- Spray tank of a crop-spraying drone, hung under its frame: 10 litres, draining fully, with the level visible.
- Datum: underside of the frame plate, at its centre; X sideways, Y forward, depths downward.
- Four M5 screws at X ±80, Y ±42, into welded-on bosses 8 mm high with 11.6 mm pilots.
- Leg hoops: 14 mm tubes along X at Y ±135, with axes at 9 mm. Clamps at X ±62 and ±82 reach down to 19 mm.
- Pivot screws reach 11 mm down at X ±61, Y ±68.
- A filler neck with a 57.6 mm pilot is welded on top at Y = 203. The frame covers everything back from Y = 160.
- An outlet with a 17.6 mm pilot is welded at the lowest point, on the centre line. Its fittings hang 30 mm below the tank; the pump's leads start at 209 mm.
- The legs leave 280 mm of width.
- 200 N downward at 2 g; 0.05 bar inside.
- Crop chemicals, sun. 150 a year.

A closed 10 litre vessel at 150 a year suits rotomoulding: the mould is cheap, while a blow mould would be dear for so few. HDPE resists crop chemicals, welds to its fittings, and in its natural colour shows the level. It must be a UV-stabilised grade, since plain natural HDPE turns brittle in the sun.

The body is 240 mm wide, 486 mm long and 170 mm deep, with a 3 mm wall. Corners have a 25 mm radius, so the powder coats them evenly. The floor slopes from all sides to the outlet, 178 mm below the frame.

The roof lies 8 mm under the plate, so it needs grooves for the hoops. They are arched: shallowest in the middle, where air can pass from one chamber to the next, and deeper at the sides, where the clamps are. Ten litres stand below the grooves' crowns. Two shallower beads, 5 mm deep, clear the pivot screws and stiffen the roof.

Holes of 12, 58 and 18 mm are cut after moulding and locate the welded fittings.

CAD program (CadQuery, mm):

```python
"""Tank. Z runs up from the ground; the underside of the frame plate, the brief's datum, lies at z = 538."""

from math import cos, radians, sin
import cadquery as cq

PIVOT_R = 90
PIN_T = 19
FOLDS = {1: -1, 2: 1, 4: -1, 5: 1}  # arm: the way it swings
HOOP_Y = 135
SKID_X = 200
SKID_L = 652
TANK_CORE = [(385, 10, -10, 10), (444, 70, -144, 192), (488, 95, -194, 242), (505, 95, -194, 242)]  # 10 litres stand below the grooves, with a litre of air above
TANK_R, TANK_WALL, GROOVE_R, GROOVE_DEPTH, GROOVE_ARCH, GROOVE_BLEND = 25, 3, 28, 9.5, 420, 8  # the hoops' grooves are arched, so air passes under their crowns
BEAD_R, BEAD_DEPTH = 14, 5  # two more stiffen the roof and clear the pivots' nuts
TANK_TOP, TANK_LOW = TANK_CORE[-1][0] + TANK_R, TANK_CORE[0][0] - TANK_R
BOSS_PILOT = 12
BOSSES = [(x, y) for x in (-80, 80) for y in (-42, 42)]
NECK_Y = 203
NECK_PILOT = 58
OUTLET_PILOT = 18


def on_arm(k, r, t):
    """The place in plan that lies r along arm k and t to its left."""
    a = radians(60 * k)
    return r * cos(a) - t * sin(a), r * sin(a) + t * cos(a)


PIVOTS = {k: on_arm(k, PIVOT_R, PIN_T * way) for k, way in FOLDS.items()}


def tank_body(inset):
    front = [(half, z) for z, half, _, _ in TANK_CORE] + [(-half, z) for z, half, _, _ in TANK_CORE[::-1]]
    side = [(nose, z) for z, _, _, nose in TANK_CORE] + [(tail, z) for z, _, tail, _ in TANK_CORE[::-1]]
    core = (
        cq.Workplane("XZ").polyline(front).close().extrude(SKID_L / 2, both=True)
        .intersect(cq.Workplane("YZ").polyline(side).close().extrude(SKID_X, both=True), clean=True)
    )
    skin = core.solids().shell(TANK_R - inset, kind="arc").solids().val().outerShell()
    body = cq.Workplane(obj=cq.Solid.makeSolid(skin))

    hoop = cq.Workplane(obj=cq.Solid.makeTorus(GROOVE_ARCH + GROOVE_R, GROOVE_R + inset)).rotate((0, 0, 0), (1, 0, 0), 90)
    for y in (-HOOP_Y, HOOP_Y):
        body = body.cut(hoop.translate((0, y, TANK_TOP - GROOVE_DEPTH - GROOVE_ARCH)))  # the hoops lie here
    beads = (
        cq.Workplane("YZ")
        .pushPoints([(way * PIVOTS[1][1], TANK_TOP - BEAD_DEPTH + BEAD_R) for way in (-1, 1)])
        .circle(BEAD_R + inset)
        .extrude(SKID_X, both=True)
    )
    body = body.cut(beads)

    # the grooves' and beads' faces are centred below the flat roof
    grooves = cq.selectors.BoxSelector(
        (-1, -HOOP_Y - 5, TANK_CORE[-1][0]), (1, HOOP_Y + 5, TANK_TOP - inset - 1)
    )
    return body.faces(grooves).edges().fillet(GROOVE_BLEND - inset)


neck = cq.Workplane("XY", origin=(0, NECK_Y, TANK_TOP)).circle(NECK_PILOT / 2).extrude(-2 * TANK_WALL)
outlet = cq.Workplane("XY", origin=(0, 0, TANK_LOW)).circle(OUTLET_PILOT / 2).extrude(2 * TANK_WALL)
bosses = cq.Workplane("XY", origin=(0, 0, TANK_TOP)).pushPoints(BOSSES).circle(BOSS_PILOT / 2).extrude(-2 * TANK_WALL)

result = tank_body(0).cut(tank_body(TANK_WALL)).cut(neck).cut(outlet).cut(bosses)
```
